Everything that turns in this servo motor sits on one shaft. Stations run rearward from the flange face.

- Output: 14 k6 from -30 to 0, M5 centre thread, no key.
- Front bearing: bore 20, from 14 to 29.
- Rotor with end plates: bore 22, from 46.5 to 122.5, pressed on from behind.
- Brake hub: bore 18 H7, from 136 to 164.9, with a 6 × 4 × 22 key centred at 149.5. A 0.6 mm shim follows.
- Rear bearing: bore 15, from 165.5 to 178.5.
- Spacer, then resolver rotor: bore 12, to 197.
- M10 × 1 nut, 5 mm high. It must clamp everything from the brake hub back.

The rear cover's ceiling is at 205.3. Loads are 500 N across at -15, 200 N pushing in, 16 N m peak from the rotor, and 8 N m from the brake. Speed is 4,050 rpm. Build 10,000 a year.

All parts pushed onto the shaft, except the front bearing, go on from behind, so the diameters step down rearward from a 28 mm collar: 22, 21, 18, 15, 12 and 10 mm. The collar stops the front bearing on one face and the rotor on the other.

I turn it from C45 bar, mill the keyway and grind the seats between centres. Each ground seat that ends at a shoulder has a relief groove for the wheel.

The weakest section is the 13.5 mm relief behind the output end. There 500 N × 15 mm gives 7,500 / 242 = 31 MPa of bending, and 16 N m gives 33 MPa of shear. C45 carries that without hardening.

The rotor's seat is 22.05 mm for a firm press. The brake's seat ends at 162.5 and the bearing's at 178, both short of the parts on them, so the nut clamps the parts and not the steps. The tail ends at 204, which leaves 2 mm beyond the nut and 1.3 mm to the cover.

CAD program (CadQuery, mm):

```python
"""Shaft."""

import math
import cadquery as cq

FRONT_BEARING_AT = 14
STACK_AT, STACK_L = 50.5, 68
BRAKE_HUB_AT = 136
REAR_BEARING_AT = 165.5
RESOLVER_AT = 181
SHAFT_END = 204
STACK_END = STACK_AT + STACK_L
PITCHES = {3: 0.5, 4: 0.7, 5: 0.8}
FRONT_BEARING = (20, 52, 15)
REAR_BEARING = (15, 42, 13)
REAR_BEARING_END = REAR_BEARING_AT + REAR_BEARING[2]
END_PLATE_T = 4
STUB_D, STUB_L, CENTRE_THREAD_L, CENTRE_CONE_D = 14, 30, 12.5, 8
SHOULDER_D, CORE_SEAT_D, WAIST_D, BRAKE_SEAT_D, NUT_THREAD, NUT_PITCH, TAIL_CONE_D = 28, 22, 21, 18, 10, 1, 4
K5, S5, PRESS, SLIP = 0.01, 0.036, 0.05, 0.02  # fits, on the diameter
RELIEF_W, SHORT_RELIEF_W, RELIEF_DEPTH = 2, 1.1, 0.25  # run-out for the grinding wheel
KEY_W = 6
KEY_L = 22
KEY_AT = 149.5
KEY_DEPTH = 2.5
RESOLVER_L = 16
RESOLVER_BORE = 12


def lean(length, draft):
    return length * math.tan(math.radians(draft))


def turned(*corners):
    """A round feature about Z, from the corners (radius, z) of its half section."""
    return cq.Workplane("XZ").polyline(corners).close().revolve(360, (0, 0, 0), (0, 1, 0))


def drilled_depth(thread, length):
    return length + 3 * PITCHES[thread]


def tapped_hole(thread, length):
    """A blind thread going up from the origin, with the rest of its core hole and the drill's point."""
    core, depth = (thread - PITCHES[thread]) / 2, drilled_depth(thread, length)
    return turned((0, 0), (thread / 2, 0), (thread / 2, length), (core, length), (core, depth), (0, depth + lean(core, 31)))


SHOULDER_FROM, SHOULDER_TO = FRONT_BEARING_AT + FRONT_BEARING[2], STACK_AT - END_PLATE_T
WAIST_AT, THREAD_AT = STACK_END + END_PLATE_T + 1, RESOLVER_AT + RESOLVER_L - RELIEF_W - 0.5
BRAKE_SEAT_END, JOURNAL_END = REAR_BEARING_AT - RELIEF_W - 1, REAR_BEARING_END - 0.5  # both stop short, so that the nut clamps what sits on them
SEATS = [(STUB_D + K5, 0, -STUB_L), (FRONT_BEARING[0] + K5, SHOULDER_FROM, 0), (CORE_SEAT_D + PRESS, SHOULDER_TO, WAIST_AT),
         (BRAKE_SEAT_D + S5, BRAKE_HUB_AT, BRAKE_SEAT_END), (REAR_BEARING[0] + K5, BRAKE_SEAT_END, JOURNAL_END),
         (RESOLVER_BORE - SLIP, JOURNAL_END, THREAD_AT)]
SHAFT_GROOVES = [(STUB_D - 2 * RELIEF_DEPTH, -RELIEF_W, RELIEF_W), (FRONT_BEARING[0] - 2 * RELIEF_DEPTH, SHOULDER_FROM - RELIEF_W, RELIEF_W),
                 (CORE_SEAT_D - 2 * RELIEF_DEPTH, SHOULDER_TO, SHORT_RELIEF_W), (BRAKE_SEAT_D - 2 * RELIEF_DEPTH, BRAKE_HUB_AT, RELIEF_W),
                 (REAR_BEARING[0] - 2 * RELIEF_DEPTH, BRAKE_SEAT_END, RELIEF_W), (RESOLVER_BORE - 2 * RELIEF_DEPTH, JOURNAL_END, SHORT_RELIEF_W),
                 (NUT_THREAD - 1.6 * NUT_PITCH, THREAD_AT, RELIEF_W)]


def shaft_outline():
    """Corners (radius, station) from the front end to the rear."""
    steps = [(d / 2, shoulder, end) for d, shoulder, end in SEATS]
    steps += [(SHOULDER_D / 2, SHOULDER_TO, SHOULDER_FROM), (WAIST_D / 2, WAIST_AT, BRAKE_HUB_AT), (NUT_THREAD / 2, THREAD_AT, SHAFT_END)]
    corners = []
    for r, shoulder, end in sorted(steps, key=lambda step: step[1] + step[2]):
        edge = {-STUB_L: 1, 0: 1, SHAFT_END: 0.8, WAIST_AT: (CORE_SEAT_D + PRESS - WAIST_D) / 2}.get(end, 0.4)
        run = [(r, shoulder), (r, end - math.copysign(edge, end - shoulder)), (r - edge, end)]
        corners += run if end > shoulder else run[::-1]
    return list(dict.fromkeys((round(r, 3), z) for r, z in corners))


front_cone, tail_cone = (d / 2 / lean(1, 30) for d in (CENTRE_CONE_D, TAIL_CONE_D))
shaft = turned((0, front_cone - STUB_L), (CENTRE_CONE_D / 2, -STUB_L), *shaft_outline(),
               (TAIL_CONE_D / 2, SHAFT_END), (0, SHAFT_END - tail_cone))
for root, start, width in SHAFT_GROOVES:
    shaft = shaft.cut(cq.Workplane("XY", origin=(0, 0, start)).circle(SHOULDER_D / 2 + 1).circle(root / 2).extrude(width))
shaft = shaft.cut(tapped_hole(5, CENTRE_THREAD_L).translate((0, 0, -STUB_L)))
keyway = (
    cq.Workplane("YZ", origin=(BRAKE_SEAT_D / 2 - KEY_DEPTH, 0, KEY_AT))
    .slot2D(KEY_L, KEY_W, 90)
    .extrude(KEY_W)
)

result = shaft.cut(keyway)
```
